A ball differential on a model-size axle needs a fixed side for its balls to press against. This part is that side, and the drive gear turns on it. Distances are in mm along the axle from the car's centre.

- Axle: 5.03 diameter from a 5.99 shoulder at 35.1 to 42.2, then tapering to 4.99 at 43.2. The part must never turn on it.
- A ball bearing ends at 35. Only its inner ring, 8.2 outside, may be touched.
- A hardened washer, 12 x 26 x 1, is carried with its back at 38.5. It must run square to the axle.
- Gear: 8 mm bore, web from 39.8 to 42.2, with a recess of 31 diameter around the washer.
- Another bearing begins at 43.5 and must stay free.
- Load: 325 N along the axle at 9.5 radius, and 0.2 N m.
- Quantity: one a year.

A press fit holds this part without a key: the bore is 5.00 mm on a 5.03 mm axle. The stretch alone gives 0.03/5 x 71,000 = 426 MPa. That would yield 6061 aluminium, at about 275 MPa; 7075-T6, at about 500, holds with little to spare.

The disc is 29 mm across, inside the gear's 31 mm recess, and 2.7 mm thick. At the journal's root, 325 N bends it with about 32 MPa.

The spigot is 11.95 mm and centres the washer. Beyond it a 7.92 mm journal carries the gear. Pressing the part onto the axle swells the journal by about 0.02 mm, to 7.94 mm, so the gear runs with 0.06 mm of play. It ends at 43.2, which leaves the next bearing 0.3 mm.

On the inner side an 8 mm boss stands 0.7 mm proud, so that only the bearing's inner ring can touch.

It is turned from bar. The washer's face, the journal and the bore are cut in one chucking, which makes the face square to the axle.

The part in build123d (millimetres):

```python
"""Differential flange."""

from build123d import *

LEAD_IN = 0.3
POD_IN = 29
POD_T = 6
POD_OUT = POD_IN + POD_T
AXLE_END_D = 5
HUB_FROM, HUB_BOSS_D, HUB_BOSS_L = POD_OUT + 0.1, 8, 0.7
SPUR_AT = 41
JOURNAL_D = 8
DIFF_BALL_D = 3
RING_IN = 12
RING_T = 1
DIFF_D = 29
RING_OFF = DIFF_BALL_D / 2 + RING_T  # from the spur's middle to the back of a ring


def half_section(points):
    """The (radius, z) outline of a round piece, ready to revolve."""
    with BuildSketch(Plane.XZ) as section:
        with BuildLine():
            Polyline(*points, close=True)
        make_face()
    return section.sketch


JOURNAL_END = SPUR_AT + RING_OFF - 0.3
RING_SPIGOT_D = RING_IN - 0.05
JOURNAL_RUN_D = JOURNAL_D - 0.08
FLANGE_FACE = SPUR_AT - RING_OFF

bore, journal, spigot = AXLE_END_D / 2, JOURNAL_RUN_D / 2, RING_SPIGOT_D / 2
with BuildPart() as flange:
    revolve(half_section([(bore + LEAD_IN, HUB_FROM), (HUB_BOSS_D / 2, HUB_FROM), (HUB_BOSS_D / 2, HUB_FROM + HUB_BOSS_L), (DIFF_D / 2, HUB_FROM + HUB_BOSS_L), (DIFF_D / 2, FLANGE_FACE), (spigot, FLANGE_FACE),
                          (spigot, FLANGE_FACE + RING_T), (journal, FLANGE_FACE + RING_T), (journal, JOURNAL_END - LEAD_IN), (journal - LEAD_IN, JOURNAL_END), (bore, JOURNAL_END), (bore, HUB_FROM + LEAD_IN)]))

result = flange.part
```
